This shell closes the top and the rear side of a round floor robot and passes the 34 N carrying load to the chassis. 500,000 are needed yearly. Coordinates in mm: x right, y rearward from the centre, z down from the top.

- Chassis bosses end at z 12, at (±62, -104), (-110, 84) and (116, 84).
- The chassis deck is at z 19. A circuit board between has 4.8 holes at (±27, -13) and (±33, -60), and must carry no load from above.
- The bumper's lip slides over the front at z 6.2. The bumper gives by 4 rearward. Struck on one side, it swings, and its curled ends, whose inner faces lie at x ±153.3, come in by 2.5. It carries a receiver's housing, 23 across, which stands through the shell's front edge at (0, -156).
- A trim ring snaps on with eight lugs, 5 wide with 0.6 barbs, at (±112, ±50) and (±20, ±120).
- A centre panel with the handle is held at (±66, -14) and (±45, 58). A fingertip hooks under the handle at (0, -78) and needs a dish there, 30 wide and 2 deep.
- Three buttons reach the board's switches with blades, 2 × 6, at (0, 0) and (±36, 0). Lamps shine up at (0, ±8), (±9, -34) and (±27, -34).
- The bin slides out rearward below, its roof at z 16.7. A groove in that roof, 2.4 wide and 2.8 deep, lies at x 25. At the rim, the bin and its catch fill the rear from x -63 to x 133.5.
- Outer radius at the rear: up to 166.

Seats on top, ribs below and a curved rear wall in one piece make this a moulding; PC-ABS takes the knocks. The deck is 2.8 mm thick from z 6.5, so the bumper's lip clears it by 0.3 mm.

Carried by the handle, the robot hangs on four screws, which take 34 / 4 = 8.5 N each on average. A hand pressing on the top is met by five 4 mm posts ending 0.1 mm above the chassis deck. Four pass through the board's holes and leave it unloaded.

Ten ribs keep the sliding bin from rising, with 0.3 mm of play. An eleventh is taller and runs in the roof's groove with 0.2 mm at each side, which keeps the bin straight.

Each ring lug snaps behind a beam 22 mm long and 1.3 mm wide, cut free by two slots. It bends by 0.5 mm, a strain of 12 × 0.5 × 1.3 / 22² = 1.6 %, which PC-ABS stands at assembly.

The part in build123d (millimetres):

```python
"""Top shell."""

import math
from build123d import *

WALL = 2
DRAFT = 0.6  # degrees, on every wall over FLAT_WALL high
FLAT_WALL = 3
RUN = 0.25  # running clearance of moulded pieces
FAR = 250  # beyond every piece
BIG_CLEAR = 3.2
BIG_BOSS = 7
SMALL_CLEAR = 2.5
SMALL_BOSS = 5
SOCKET_D = 10.6
BODY_R, RIM_Z, SHOULDER_Z, SHOULDER_R, CROWN_Z = 165, 68, 13, 155, 4
SHELL_Z, SHELL_WALL, SHELL_FRONT_R, SHELL_START_Y = 6.5, 2.8, 153, 10
FACE_R = 149.3
FACE_LUGS = [(112, 50), (112, -50), (20, 120), (20, -120)]  # on the right, mirrored to the left
LUG_T = 2
LUG_BEAM = 22
PANEL_SCREWS = [(-66, -14), (66, -14), (-45, 58), (45, 58)]
SHELL_SCREWS = [(-62, -104), (62, -104), (-110, 84), (116, 84)]
SHELL_SEAT_Z, PANEL_SEAT_Z = 12, 8.1
BUTTONS = [(0, 34), (-36, 13), (36, 13)]  # x, diameter
PUSH_W = 6
PUSH_T = 2
BAY_RIBS, KEEL_X, KEEL_W, KEEL_H, KEEL_END = range(-45, 100, 14), 25, 2, 2.8, 157  # the middle rib stands taller and runs in a groove of the bin's roof
SCOOP_Y1 = -70.5
DISH_W = 30
DISH_Y = -85.5
DISH_DEPTH = 2
SHELL_POSTS, SHELL_POST_D = [(-27, -13), (27, -13), (-33, -60), (33, -60), (0, 22)], 4  # they prop the top on the deck, the first four through the board
BUTTON_LAMPS, STATUS_LAMPS, LAMP_D = [(0, -8), (0, 8)], [(x, -34) for x in (-27, -9, 9, 27)], 5  # lights under the middle button, and behind the panel's smoked skin
BUMPER_TRAVEL = 4
BEACON_Y = -156
BEACON_D = 20
DECK_Z = 19
BAY_FRONT = 72
BIN_Z = 16.7
WING_END = 54
SIDES = (1, -1)


def polar(r, angle, at=(0, 0)):
    return at[0] + r * math.cos(math.radians(angle)), at[1] + r * math.sin(math.radians(angle))


def rect(x0, x1, y0, y1, r=0):
    with BuildSketch(mode=Mode.PRIVATE) as s:
        with Locations(((x0 + x1) / 2, (y0 + y1) / 2)):
            RectangleRounded(abs(x1 - x0), abs(y1 - y0), r) if r else Rectangle(abs(x1 - x0), abs(y1 - y0))
    return s.sketch


def plate(w, h, at=(0, 0), r=0):
    return rect(at[0] - w / 2, at[0] + w / 2, at[1] - h / 2, at[1] + h / 2, r)


def disc(d, at=(0, 0)):
    with BuildSketch(mode=Mode.PRIVATE) as s:
        with Locations(tuple(at[:2])):
            Circle(d / 2)
    return s.sketch


def discs(d, places):
    return [disc(d, at) for at in places]


def oval(w, h, at=(0, 0)):
    with BuildSketch(mode=Mode.PRIVATE) as s:
        with Locations(at):
            SlotOverall(w, h)
    return s.sketch


def outline(*points, r=0):
    """A closed outline of lines; a point given as [x, y] is the middle of an arc between its neighbours."""
    ring = [*points, points[0]]
    edges = [Edge.make_three_point_arc(a, tuple(b), ring[k + 2]) if isinstance(b, list) else Edge.make_line(a, b) for k, (a, b) in enumerate(zip(ring, ring[1:])) if not isinstance(a, list)]
    face = Face(Wire(edges))
    face = face.fillet_2d(r, face.vertices()) if r else face
    return Sketch([face if face.normal_at().Z > 0 else -face])


def handed(points, side):
    return [(side * p[0], *p[1:]) for p in points]


def prism(profiles, z0, z1, taper=None, on=Plane.XY):
    """Extrudes the profiles from z0 to z1 along the normal of a plane, narrowing toward z1 by the draft."""
    taper = (DRAFT if abs(z1 - z0) > FLAT_WALL + 0.01 else 0) if taper is None else taper
    way, solids = math.copysign(1, z1 - z0), []
    for profile in profiles if isinstance(profiles, list) else [profiles]:
        for face in profile.faces():
            solid = Solid.extrude(face.moved(Pos(0, 0, z0)), (0, 0, z1 - z0))
            if taper:
                walls = [f for f in solid.faces() if abs(f.normal_at().Z) < 0.5]
                solid = solid.draft(walls, Plane((0, 0, z0), z_dir=(0, 0, way)), taper)
            solids.append(solid.moved(on.location))
    return solids


def pad(profiles, z0, z1, taper=None, on=Plane.XY):
    add(prism(profiles, z0, z1, taper, on))


def pocket(profiles, z0, z1, taper=None, on=Plane.XY):
    add(prism(profiles, z0, z1, taper, on), mode=Mode.SUBTRACT)


def holes(d, places, z0, z1, on=Plane.XY):
    pocket(discs(d, places), z0, z1, 0, on)


def turned(*points, at=(0, 0), arc=360):
    """Revolves an outline of (radius, z) about an upright axis."""
    with BuildPart(mode=Mode.PRIVATE) as p:
        with BuildSketch(Plane.XZ):
            add(outline(*points))
        revolve(axis=Axis.Z, revolution_arc=arc)
    return p.solid().moved(Pos(*at[:2]))


def lean(height):
    return height * math.tan(math.radians(DRAFT))


def shell_room(wall):
    """All that lies more than wall inside the top shell's skin."""
    return turned((0, SHELL_Z + wall), (SHOULDER_R - 3, SHELL_Z + wall), (SHOULDER_R - 1, CROWN_Z + wall * 1.3), (BODY_R - lean(RIM_Z - SHOULDER_Z) - wall * 1.1, SHOULDER_Z + wall / 2),
                  (BODY_R - wall * 1.1, RIM_Z), (0, RIM_Z))


def shell_openings():
    """Where the rear wall is absent: behind the bumper, and at the bin with its catch."""
    front = prism(rect(-FAR, FAR, -FAR, SHELL_START_Y + lean(RIM_Z)), RIM_Z, SHELL_Z + SHELL_WALL)
    wing = polar(BODY_R + 5, 90 - WING_END - 0.6)
    bay = prism(outline((-66.5, 100), (100, wing[1] - 12), (wing[0] - 16, wing[1] - 12), wing, (wing[0], FAR), (-66.5, FAR)), RIM_Z, BIN_Z - 0.3)
    return front + bay


def beacon_notch():
    return oval(BEACON_D + 7, BEACON_D + 5, (0, BEACON_Y + BUMPER_TRAVEL))


under = SHELL_Z + SHELL_WALL
with BuildPart() as p:
    add(turned((0, SHELL_Z), (FACE_R + 0.4, SHELL_Z), (FACE_R + 0.6, CROWN_Z), (SHOULDER_R, CROWN_Z), [161, 7.3], (BODY_R - lean(RIM_Z - SHOULDER_Z), SHOULDER_Z), (BODY_R, RIM_Z), (0, RIM_Z)))
    add([shell_room(SHELL_WALL), *shell_openings()], mode=Mode.SUBTRACT)
    # the front half is a flat deck, over which the bumper's lip slides
    pocket(rect(-FAR, FAR, -FAR, SHELL_START_Y + lean(under)), 0, SHELL_Z, 0)
    pocket([rect(-FAR, FAR, -FAR, SHELL_START_Y + lean(under)) - oval(2 * SHELL_FRONT_R + 2, 2 * SHELL_FRONT_R), beacon_notch()], SHELL_Z, under)
    pocket([outline(*handed([(SHELL_FRONT_R + 1, -30), (FACE_R + 1.5, -4), (FACE_R + 1.5, SHELL_START_Y), (BODY_R, SHELL_START_Y), (BODY_R, -30)], s)) for s in SIDES], SHELL_Z, under)  # room for its curled ends
    ribs = [rect(x - 0.7, x + 0.7, BAY_FRONT + 9, math.sqrt((SHOULDER_R - 4) ** 2 - x * x)) for x in BAY_RIBS if x != KEEL_X]
    pad(rect(BAY_RIBS[0] - 5, BAY_RIBS[-1] + 5, BAY_FRONT + 8, BAY_FRONT + 9.4) + ribs, under, BIN_Z - 0.3)
    half = KEEL_W / 2 + lean(BIN_Z - under)
    pad(outline((KEEL_X - half, BAY_FRONT + 7), (KEEL_X + half, BAY_FRONT + 7), (KEEL_X + half, KEEL_END - 4), (KEEL_X + 0.55, KEEL_END), (KEEL_X - 0.55, KEEL_END), (KEEL_X - half, KEEL_END - 4)), under, BIN_Z + KEEL_H - 0.5)
    pad(discs(SHELL_POST_D, SHELL_POSTS), under, DECK_Z - 0.1)
    pad(rect(-DISH_W / 2 - WALL, DISH_W / 2 + WALL, DISH_Y - WALL, SCOOP_Y1 + WALL, 5), under, SHELL_Z + DISH_DEPTH + WALL)
    pocket(rect(-DISH_W / 2, DISH_W / 2, DISH_Y, SCOOP_Y1, 3), SHELL_Z, SHELL_Z + DISH_DEPTH, 35)
    holes(LAMP_D, BUTTON_LAMPS + STATUS_LAMPS, SHELL_Z, under)
    pad(discs(SOCKET_D, SHELL_SCREWS), under, SHELL_SEAT_Z)
    pocket(discs(BIG_BOSS, SHELL_SCREWS), SHELL_Z, SHELL_SEAT_Z - WALL)
    holes(BIG_CLEAR, SHELL_SCREWS, SHELL_Z, SHELL_SEAT_Z)
    # each lug of the faceplate snaps behind a beam between two slots
    pocket([rect(s * (x + a), s * (x + b), y - LUG_BEAM / 2, y + LUG_BEAM / 2) for x, y in FACE_LUGS for s in SIDES for a, b in ((-LUG_T - 0.2, 0.1), (1.4, 2.8))], SHELL_Z, under)
    holes(SMALL_CLEAR, PANEL_SCREWS, SHELL_Z, under)
    holes(SMALL_BOSS, PANEL_SCREWS, PANEL_SEAT_Z, under)
    pocket([plate(PUSH_T + 2 * RUN, PUSH_W + 2 * RUN, (x, 0)) for x, d in BUTTONS], SHELL_Z, under)  # guides of the buttons

result = p.part
```
